We need a removable lid for the electrics box in the middle of a field robot, IP54, 30 a year. It must also keep rain off the leads and bolts behind the box.

Datum: middle of the box's front wall, on top of its rim; y back, z up.
- Rim: 850 x 428 mm outside, 28 wide, with 3 mm foam tape. M5 rivet nuts, heads 2 mm high, at x = 0, ±204.5 and ±409 for y = 16 and 412, and at x = ±409, y = 214.
- Side rails: inner faces at x = ±450, tops at z = 4.
- A fixed sheet ends just ahead of y = 0.
- Behind the box: two posts with inner faces at x = ±245, from y = 611; an actuator bracket at y = 635.
- Upright plates outside the posts rise to z = 37.
- A fixed antenna tube crosses lengthwise above, underside at z = 71.
- A 5 mm antenna lead lies on the lid and crosses under that tube. It unplugs at the antenna, behind the lid.

The lid must come off with that tube in place.

The lid has to seal, reach far back and still escape from under the antenna tube.

It is one piece of 2 mm aluminium 5052, laser-cut and folded, light enough for one person. The main panel is 898 mm wide and fills the space between the rails. Twelve 5.5 mm holes match the rivet nuts, whose heads stop the lid 2 mm above the rim, so the tape is squeezed by a third.

A tongue 480 mm wide runs back between the posts, 5 mm clear of each, and ends 2 mm short of the actuator bracket. Skirts on its sides and end shed water and stiffen it.

Their depth comes from the way out. The lid's top is at z = 4, so it can rise 67 mm to the tube, and the skirts must then clear plates 33 mm higher than that top. That leaves 34 mm; 30 mm skirts pass with 4 mm to spare, and the lid draws out sideways. The antenna lead must first be unplugged and laid forward: between lid and tube it would take 5 mm of the lift, and the skirts would catch the plates by 1 mm.

The model, in CadQuery:

```python
"""Deck lid. It lifts up to the antenna tube and draws out sideways, over the upright plates.

Drawn in the robot's coordinates: the brief's datum lies at (0, -363, 1041).
"""

import math
import cadquery as cq

SKIN, SEAM_GAP = 2, 0.2  # covers and boxes; the gap of a corner weld
LIP_SCREW = 16
CLEAR = {3: 3.4, 4: 4.5, 5: 5.5, 6: 6.6, 8: 9, 10: 11, 12: 13.5}
SHIM = 3  # console and deck stand this far off the welded frame, on shims
RAIL_X = 450
RAIL_Z = (935, 1045)
BEAM = (80, 60, 5)
FRONT_BEAM, MID_BEAM = (-406, 1013), (108, 970)  # y, z
DECK_W = 850
DECK_Y = (FRONT_BEAM[0] + BEAM[0] / 2 + SHIM, MID_BEAM[0] - BEAM[0] / 2 - SHIM)
TONGUE_W, TONGUE_Y, TONGUE_DROP = 480, 270, 30
SIDES = (-1, 1)


def mirrored(half):
    """An outline from its half, mirrored in the first coordinate."""
    return half + [(-a, b) for a, b in reversed(half)]


def bend_section(plane, a, b):
    """The section of a bend, from the flat's end at (a, b) outward and down."""
    r, c = 2 * SKIN, math.sqrt(0.5)
    b -= r  # the bend's axis
    return (
        cq.Workplane(plane)
        .moveTo(a, b + r)
        .threePointArc((a + r * c, b + r * c), (a + r, b))
        .lineTo(a + SKIN, b)
        .threePointArc((a + SKIN * c, b + SKIN * c), (a, b + SKIN))
        .close()
    )


RIM_SCREW_X = DECK_W / 2 - LIP_SCREW
DECK_LID_SCREWS = ([(k * RIM_SCREW_X / 2, y) for k in range(-2, 3) for y in (DECK_Y[0] + LIP_SCREW, DECK_Y[1] - LIP_SCREW)]
                   + [(s * RIM_SCREW_X, sum(DECK_Y) / 2) for s in SIDES])

x, tongue, top = RAIL_X - 1, TONGUE_W / 2, RAIL_Z[1]
back = 2 * SKIN  # from a sharp corner to the start of its bend
seam = SKIN + SEAM_GAP / 2  # from a sharp corner to the end of a welded skirt
skirt_y = DECK_Y[1] + 5
skirt_h = TONGUE_DROP - back

# the flat top
points = mirrored([(x, DECK_Y[0] + 0.5), (x, DECK_Y[1]), (tongue - back, DECK_Y[1]), (tongue - back, TONGUE_Y - back)])
lid = (
    cq.Workplane("XY", origin=(0, 0, top - SKIN))
    .polyline(points)
    .close()
    .extrude(SKIN)
    .faces(">Z")
    .workplane(origin=(0, 0, top))
    .pushPoints(DECK_LID_SCREWS)
    .hole(CLEAR[5])
)

# the skirt at the tongue's end
front = bend_section("YZ", TONGUE_Y - back, top).extrude(tongue - back, both=True)
front = front.union(
    cq.Workplane("XY", origin=(0, TONGUE_Y - SKIN / 2, top - TONGUE_DROP))
    .box(2 * (tongue - seam), SKIN, skirt_h, centered=(True, True, False))
)

# the skirts along the tongue's sides
side = (
    bend_section("XZ", tongue - back, top)
    .extrude(-(TONGUE_Y - back - skirt_y))
    .translate((0, skirt_y, 0))
)
side = side.union(
    cq.Workplane("XY", origin=(tongue - SKIN, skirt_y, top - TONGUE_DROP))
    .box(SKIN, TONGUE_Y - seam - skirt_y, skirt_h, centered=False)
)

result = lid.union(front).union(side).union(side.mirror("YZ"))
```
